- Stands between a cam and a valve's tip and takes the cam's sideways rub. Datum: the tip of the shut valve.
- Guided in a 34.0 mm bore in aluminium, which ends in a shoulder 41.5 mm below the datum.
- Cam: its base circle passes 3.3 mm above the datum, give or take 0.3 mm from head to head. Clearance must be set to 0.3 mm without cutting any other part.
- On intake valves the cam's contact line is 10 mm wide, central, and reaches 15.6 mm from the axis. On exhaust valves it is 12 mm wide, 1 mm off centre, and reaches 14.2 mm.
- Inside: a 29 mm spring from 4 mm down, and a stem 6 mm in diameter.
- Up to 680 N over 12.5 mm of travel, 3,750 times a minute; as light as possible.
- 600,000 a year.

Cam contact needs a very hard face and the thin skirt a tough core, so this is a cold-formed cup of 16MnCr5, case-hardened to 60 HRC and ground.

The outside is 33.96 mm, for 0.04 mm of play. The contact's furthest corner lies √(15.6² + 5²) = 16.4 mm from the axis. The crown is flat out to 16.6 mm, so the cam never reaches the rounded edge.

To save mass the skirt is only 1 mm thick and the crown 2.2 mm. The 32 mm inside clears the spring by 1.5 mm a side. At 24 mm high, the skirt keeps 8 mm off the bore's shoulder at full lift.

A 7 mm pip under the crown meets the stem. Grinding it gives crowns from 2.7 to 3.3 mm in 0.02 mm steps, and picking the right grade sets the clearance with no shim.

CAD program (FreeCAD, mm):

```python
"""Bucket. Drawn in the middle grade: the pip is ground to crowns of 2.7 to 3.3 in steps of 0.02, and the grade picked for a valve sets its lash."""

import FreeCAD as App
import Part
from FreeCAD import Vector

PLAY = 0.04
BUCKET_D, BUCKET_H, BUCKET_IN, CROWN, PIP_D, PIP_H = 34, 24, 32, 3, 7, 0.8

outer = (BUCKET_D - PLAY) / 2
base = Vector(0, 0, CROWN - BUCKET_H)

body = Part.makeCylinder(outer, BUCKET_H, base)
rims = [e for e in body.Edges if isinstance(e.Curve, Part.Circle)]
body = body.makeFillet(0.4, rims)

bore = Part.makeCylinder(BUCKET_IN / 2, BUCKET_H - CROWN + PIP_H, base)
top = [e for e in bore.Edges if isinstance(e.Curve, Part.Circle) and e.Curve.Center.z > 0]
bore = bore.makeFillet(1, top)

pip = Part.makeCone(PIP_D / 2, PIP_D / 2 + 1, PIP_H)

result = body.cut(bore).fuse(pip).removeSplitter()
Part.show(result)
```
